Electricians set a transformer's output voltage by joining pairs of terminal studs, in one of two patterns. This part joins one pair.

- Studs are M20, 110 between centres, each with a hexagonal seat 30 across flats. They are cemented in, so the distance scatters by up to 2 mm.
- A disc spring 40 across and a nut at 52 N m hold each end.
- 303 A continuous, at up to 1,200 V, in a closed box at up to 40 °C outside.
- In one pattern two of these parts share a stud, one on top of the other, and a third packs the raised outer end. All must therefore be alike.
- The nearest other stud stands 95 from the line between the pair.
- 54 of stud stands above the seat, for links, a cable lug, spring and nut.
- Yearly need: 600.

Carrying 303 A cool in a closed box calls for copper with a good contact face, so this is a flat bar of ETP copper, cut from 6 mm sheet, tumbled and tinned.

The width comes from the disc spring: 44 lets its 40 mm rim press on metal all round. The section is then 264 mm², or 1.15 A/mm². Beside a hole 138 mm² are left, at 2.2 A/mm², over a short length clamped against the seat.

One end has a round 21 hole, which locates the link. The other has the same hole drawn out by 4 along the link, which takes up the scatter of the studs. The ends are half round about the studs, so a link can lie at any slant on a shared one. Being flat and of one thickness, the third link packs the raised end exactly.

CAD program (build123d, mm):

```python
"""LV link."""

from build123d import *

LV_PITCH = 110
LINK_W, LINK_T = 44, 6
CLEAR = {4: 4.5, 6: 6.6, 8: 9, 10: 11, 12: 13.5, 16: 17.5, 20: 21}

with BuildPart() as part:
    with BuildSketch():
        SlotCenterToCenter(LV_PITCH, LINK_W, rotation=90)
        with Locations((0, LV_PITCH / 2)):
            Circle(CLEAR[20] / 2, mode=Mode.SUBTRACT)
        with Locations((0, -LV_PITCH / 2)):
            SlotCenterToCenter(4, CLEAR[20], rotation=90, mode=Mode.SUBTRACT)
    extrude(amount=LINK_T)

result = part.part
```
